A hotel robot has two cargo bays, and each needs an inner box that is wiped out daily and takes a parcel 240 wide, 220 high and 300 mm deep, weighing 5 kg. From the middle of the mouth, the box rests on a level plate with M4 threads at x ±105, 40 and 290 mm behind the mouth; it has 290 mm between side plates, 300 mm of height and 380 mm of depth, and its front must hide the door gear out to 160 mm each side. Above the ceiling, two M4 screws at x ±110, 25 mm behind the mouth, have to be reached with a driver from inside the bay. Yearly need: 4,000.

Wiping calls for a box without joints, and at 4,000 a year an ABS moulding pays. The wall is 3 mm. It is fed from a sprue in the middle of the back, so the melt reaches all four sides evenly.

A deep box needs draft to leave its core. I give it 1 degree and mount the box tipped by the same angle, so the floor is level and parcels don't slide. Inside, it measures 280 × 290 mm at the mouth and is 342 mm deep; the draft leaves 268 mm of width at the back. The long corners have a radius of 19 mm at the mouth, which a cloth can follow, and still leave 242 mm of flat floor for the parcel.

Flanges 2.5 mm thick reach 164 mm each side and cover the door gear. Two 11 mm holes in the ceiling let the driver through. They lie 20 mm behind the mouth in the box's own axes, as tipping carries the ceiling back by 5 mm.

The model, in CadQuery:

```python
"""Bay liner. A wipe-clean box, fitted tipped by its draft so that its floor is level"""

import math
import cadquery as cq

WALL = 3
COVE = WALL / 2
FAR = 1200
LINER_W, LINER_H, LINER_L, LINER_Y, LINER_DRAFT, FASCIA_X, FASCIA_T = 286, 296, 345, -190, 1, 164, 2.5


def pair(x, y):
    return [(x, y), (-x, y)]


def shifted(points, x, y):
    return [(u + x, v + y) for u, v in points]


LINER_SCREWS = pair(105, -150) + pair(105, 100)
CAP_SCREWS = pair(110, -165) + pair(110, 178)


def lean(depth, angle):
    return depth * math.tan(math.radians(angle))


def rod(d, z0, z1, at):
    return cq.Workplane("XY", origin=(0, 0, z0)).pushPoints(at).circle(d / 2).extrude(z1 - z0)


def rounded(width, length, radius):
    return cq.Sketch().rect(width, length).vertices().fillet(radius)


LINER_MOUTH = cq.Plane(origin=(0, 0, LINER_H / 2), xDir=(1, 0, 0), normal=(0, 1, 0))
LINER_HOLES = shifted(LINER_SCREWS, 0, -LINER_Y)
LINER_PORTS = shifted(CAP_SCREWS[:2], 0, -LINER_Y - lean(LINER_H, LINER_DRAFT))


def prism(outline, depth):
    return cq.Workplane(LINER_MOUTH).placeSketch(outline).extrude(depth)


def tub(width, length, radius, depth, angle):
    """A rounded block that narrows from the mouth to its far end by its draft."""
    less = lean(depth, angle)
    mouth = rounded(width, length, radius)
    end = rounded(width - 2 * less, length - 2 * less, radius - less)
    return (
        cq.Workplane(LINER_MOUTH)
        .placeSketch(mouth, end.moved(cq.Location(cq.Vector(0, 0, depth))))
        .loft(ruled=True)
    )


def liner_room():
    room = tub(LINER_W - 2 * WALL, LINER_H - 2 * WALL, 19, LINER_L - WALL, LINER_DRAFT)
    return room.faces(">Y").edges().fillet(7)


def liner_fascia():
    """The flanges beside the bay's mouth, with the coves that join them to its walls."""
    around_walls = cq.selectors.BoxSelector((-LINER_W, 0, -LINER_H / 2), (LINER_W, 2 * FASCIA_T, 1.5 * LINER_H))
    return (
        tub(LINER_W, LINER_H, 19 + WALL, LINER_L, LINER_DRAFT)
        .union(prism(rounded(FAR, FAR, 4), FASCIA_T))
        .faces("|Y")
        .faces(">Y[1]")
        .edges(around_walls)
        .fillet(COVE)
        .intersect(prism(rounded(2 * FASCIA_X, LINER_H - 2, 4), 2 * FASCIA_T))
    )


liner = (
    tub(LINER_W, LINER_H, 19 + WALL, LINER_L, LINER_DRAFT)
    .faces(">Y")
    .edges()
    .fillet(7 + WALL)
    .union(liner_fascia())
    .cut(liner_room())
    .cut(rod(5, -1, 15, LINER_HOLES))
    .cut(rod(11, LINER_H - 15, LINER_H + 1, LINER_PORTS))  # the driver's way to the cap's screws
)

result = liner
```
